- Closes the end of a grapple arm that gathers small trees. It ties the arm's two side plates together at the tip and should help the arm bite rather than slide on bark.
- Side plates: 10 mm wear steel, inner faces 116 mm apart. They narrow to about 42 mm at the very end. This part is welded to both, with its free end about 5 mm behind theirs.
- A stem may press on its middle with 12 kN, in any direction.
- Outdoor use in snow and dirt, painted with the arm.
- One per head, 80 heads a year.

The gap between the side plates fixes one size, 116 mm. The rest follows from the stem's push.

The side plates are no thicker than this one and twist under its ends, so it is treated as a beam that rests freely on both. It sees 12 kN × 116 / 4 = 348 kNmm. With 10 mm of thickness and 50 mm of length left at its middle, that is 348,000 / 833 = 418 MPa, 18% over the 355 MPa at which S355 yields. So it is cut from the side plates' own 10 mm wear steel, 450 HB, which yields at about 1,100 MPa, 2.6 times the stress, and welds to them with a low-hydrogen filler.

The plate is 60 mm long. Its free end is hollowed by a 10 mm deep arc, which leaves a claw next to each side plate. The side plates' ends meet the bark first. The claws follow 5 mm behind and widen the bite where the arm is stiffest, while the middle stays back by up to 10 mm more. Each ends in an 8 mm wide land, so there is no thin point to break off.

Everything lies in one flat outline, so laser cutting gives the finished shape.

The model, in FreeCAD:

```python
"""Far tip."""

import FreeCAD as App
import Part
from FreeCAD import Vector

PLATE_T = 10  # wear steel, 450 HB, like the side plates: S355 would yield
FAR_GAP = 116
TIP_L, TIP_NOTCH = 60, 10
high = FAR_GAP

outline = Part.makePolygon([
    Vector(TIP_L, high / 2 - 8, 0),
    Vector(TIP_L, high / 2, 0),
    Vector(0, high / 2, 0),
    Vector(0, -high / 2, 0),
    Vector(TIP_L, -high / 2, 0),
    Vector(TIP_L, 8 - high / 2, 0),
])
notch = Part.Arc(
    Vector(TIP_L, 8 - high / 2, 0),
    Vector(TIP_L - TIP_NOTCH, 0, 0),
    Vector(TIP_L, high / 2 - 8, 0),
).toShape()
tip = Part.Face(Part.Wire(outline.Edges + [notch])).extrude(Vector(0, 0, PLATE_T))

result = tip
Part.show(result)
```
